A stepper motor moves a light robot arm in and out through a rack. This part sits on the motor's shaft and drives the rack.

Heights are from the motor's mounting face, along the shaft.
- Shaft: 5 mm, with a flat 0.5 mm deep over its last 15 mm; it ends at 24 mm.
- Rack: acetal, module 0.5, 20° pressure angle, pitch line 6 mm from the shaft's axis, teeth from 14.8 to 19.3 mm.
- A guide block lies under the teeth, up to 14 mm. Screw heads on the rack pass above, from 25.4 mm.
- Above its teeth the rack's plain face is 6.6 mm from the axis.
- Torque 0.12 N m, reversing; light grease at most.
- Its height must come right without measuring, and it must come off for service.
- Yearly need: 3,000.

A pitch line 6 mm from the axis and module 0.5 give 24 teeth. At 0.12 N m the teeth carry 20 N, or about 26 MPa at the root, which is light work for brass. C360 turns and hobs cleanly and runs well against acetal.

There are only 11.4 mm between the guide block and the passing screw heads. The pinion takes 10.4 of them, from 14.6 to 25 mm. The toothed part is 5 mm wide, a little more than the rack, and the rest is a hub for an M3 set screw that bears on the shaft's flat. The hub is 10 mm across, under the 10.75 mm root circle, so the hob runs out over it freely.

The 5.03 mm bore stops at a step 9.4 mm deep. The fitter pushes the pinion on until the shaft's end meets the step, and the height is right. A 3 mm hole goes on through the top. Each tooth is 0.06 mm thin, for backlash.

CAD program (build123d, mm):

```python
"""Pinion. It slips on until the shaft's end meets the step in its bore; a set screw bears on the shaft's flat.

z = 0 is its lower end, 14.6 mm from the motor's mounting face; +z points to the shaft's end."""

import math
from build123d import *

SHAFT_L = 24
TURNTABLE_Z = 68
TURNTABLE_T = 2.5
STANDOFF_L = 38.5
TURNTABLE_TOP = TURNTABLE_Z + TURNTABLE_T
CHASSIS_Z = TURNTABLE_TOP + STANDOFF_L
MODULE = 0.5
PINION_TEETH = 24
BACKLASH = 0.06
PINION_Z = 123.6
PINION_W = 5
PINION_BORE, PINION_HUB_D, PINION_L, PINION_VENT, PINION_SCREW = 5.03, 10, 10.4, 3, 7.3
PINION_R = MODULE * PINION_TEETH / 2
UP = (Align.CENTER, Align.CENTER, Align.MIN)


def tan(degrees):
    return math.tan(math.radians(degrees))


def polar(r, degrees):
    return r * math.cos(math.radians(degrees)), r * math.sin(math.radians(degrees))


def outline(plane, points, radius=0):
    """A polygon on a plane, facing as the plane does."""
    if sum(a[0] * b[1] - a[1] * b[0] for a, b in zip(points, [*points[1:], points[0]])) < 0:
        points = points[::-1]
    with BuildSketch() as sketch:
        Polygon(*points, align=None)
        if radius:
            fillet(sketch.vertices(), radius)
    return plane * sketch.face()


def peg(start, way, d, length, angle=0):
    """A round boss or core pin of diameter d at its start, narrowing by the angle."""
    plane = Plane(start, z_dir=way)
    return Solid.make_cone(d / 2, d / 2 - length * tan(angle), length, plane) if angle else Solid.make_cylinder(d / 2, length, plane)


def turned(profile):
    """A profile of (radius, z) revolved about z."""
    return Solid.revolve(outline(Plane.XZ, profile), 360, Axis.Z)


PINION_SEAT = CHASSIS_Z + SHAFT_L - PINION_Z

base, tip, root = PINION_R * math.cos(math.radians(20)), PINION_R + MODULE, PINION_R - 1.25 * MODULE
involute = lambda r: math.degrees(math.tan(math.acos(base / r)) - math.acos(base / r))
half = lambda r: math.degrees((math.pi * MODULE / 2 - BACKLASH) / (2 * PINION_R)) + involute(PINION_R) - involute(max(r, base))
with BuildPart() as pinion:
    with BuildSketch():
        with BuildLine():
            for k in range(PINION_TEETH):
                at = lambda r, side, k=k: polar(r, 360 * k / PINION_TEETH + side * half(r))
                Line(at(root, -1), at(base, -1))
                ThreePointArc(at(base, -1), at(PINION_R, -1), at(tip, -1))
                RadiusArc(at(tip, -1), at(tip, 1), -tip)
                ThreePointArc(at(tip, 1), at(PINION_R, 1), at(base, 1))
                Line(at(base, 1), at(root, 1))
                RadiusArc(at(root, 1), at(root, -1, k + 1), -root)
        make_face()
    extrude(amount=PINION_W)
    Cylinder(PINION_HUB_D / 2, PINION_L, align=UP)
    bore, vent = PINION_BORE / 2, PINION_VENT / 2
    add(turned([(0, 0), (bore + 0.3, 0), (bore, 0.3), (bore, PINION_SEAT), (vent, PINION_SEAT), (vent, PINION_L), (0, PINION_L)]), mode=Mode.SUBTRACT)
    add(peg((0, 0, PINION_SCREW), (1, 0, 0), 3, PINION_HUB_D), mode=Mode.SUBTRACT)

result = pinion.part
```
